A contact piston, thrown by arc gas, arrives with 12 J and has to be stopped once, without breaking the copper cylinder it runs in. That cylinder yields at 26 kN.

Zero is where the piston's shoulder, 19.5 mm across, should first touch; outward is positive. The cylinder is 20 mm inside and 24 outside, and ends at +11.5. Its mouth may be opened to 21 mm over the last 9 mm. It stands in a sleeve of 24.5 mm bore.

The piston's 17.2 mm waist runs through the part, and its 18 mm threaded end must pass through at assembly. A housing behind which gas must flow rests at +15. 200 A of alternating current passes through the middle, so the part must not heat in its field. It is fitted at a bench with hand tools.

Stopping 12 J rigidly would give a very high peak force, so the part is made to crush. Its nose is a thin tube, 19.2 mm outside and 18.2 inside, 4 mm long: 29 mm² of brass. It starts to yield near 9 kN and hardens as it shortens. About 1 mm at a mean 12 kN takes up the blow. The peak, estimated at 17 kN, stays under the cylinder's 26 and is still to be tested.

Brass is non-magnetic, so the alternating field does not heat it as it would steel, and it turns cleanly.

Behind the nose an M21 x 0.75 thread passes the load to the cylinder. A relief lets the 24 mm head seat on the cylinder's end. Two flats, 22 mm apart, take a spanner. The head ends at +14, 1 mm short of the housing, which leaves the gas its way out. The 18.2 mm bore just passes the piston's thread.

The model, in FreeCAD:

```python
"""Stop ring. Ends the fault-close stroke on a nose that is crushed, once; screwed home by two flats."""

import FreeCAD as App
import Part
from FreeCAD import Vector

THREAD_LEAD = 0.7  # chamfer at a thread's start
CRUSH_D, CRUSH_L = 19.2, 4  # thin nose: the 12 J of a fault close upset it by 1 mm, with 17 kN at most
STOP_THREAD_D = 21
STOP_THREAD_L = 7.5
STOP_HEAD_Z, STOP_HEAD_L, STOP_AF, STOP_BORE = CRUSH_L + STOP_THREAD_L, 2.5, 22, 18.2
RELIEF_W, STOP_RELIEF_D = 1.5, 20
HOLDER_D = 24


def half_section(*corners):
    """A face to revolve about Z, through corners (diameter, z)."""
    points = [Vector(0, d / 2, z) for d, z in corners]
    return Part.Face(Part.makePolygon(points + points[:1]))


top, relief = STOP_HEAD_Z + STOP_HEAD_L, STOP_HEAD_Z - RELIEF_W
section = half_section((STOP_BORE, 0), (CRUSH_D, 0), (CRUSH_D, CRUSH_L), (STOP_THREAD_D, CRUSH_L + THREAD_LEAD),
                       (STOP_THREAD_D, relief), (STOP_RELIEF_D, relief), (STOP_RELIEF_D, STOP_HEAD_Z), (HOLDER_D, STOP_HEAD_Z),
                       (HOLDER_D, top), (STOP_BORE, top))
ring = section.revolve(Vector(0, 0, 0), Vector(0, 0, 1), 360)
flats = Part.makeBox(2 * HOLDER_D, STOP_AF, top, Vector(-HOLDER_D, -STOP_AF / 2, 0))
ring = ring.common(flats)

result = ring
Part.show(result)
```
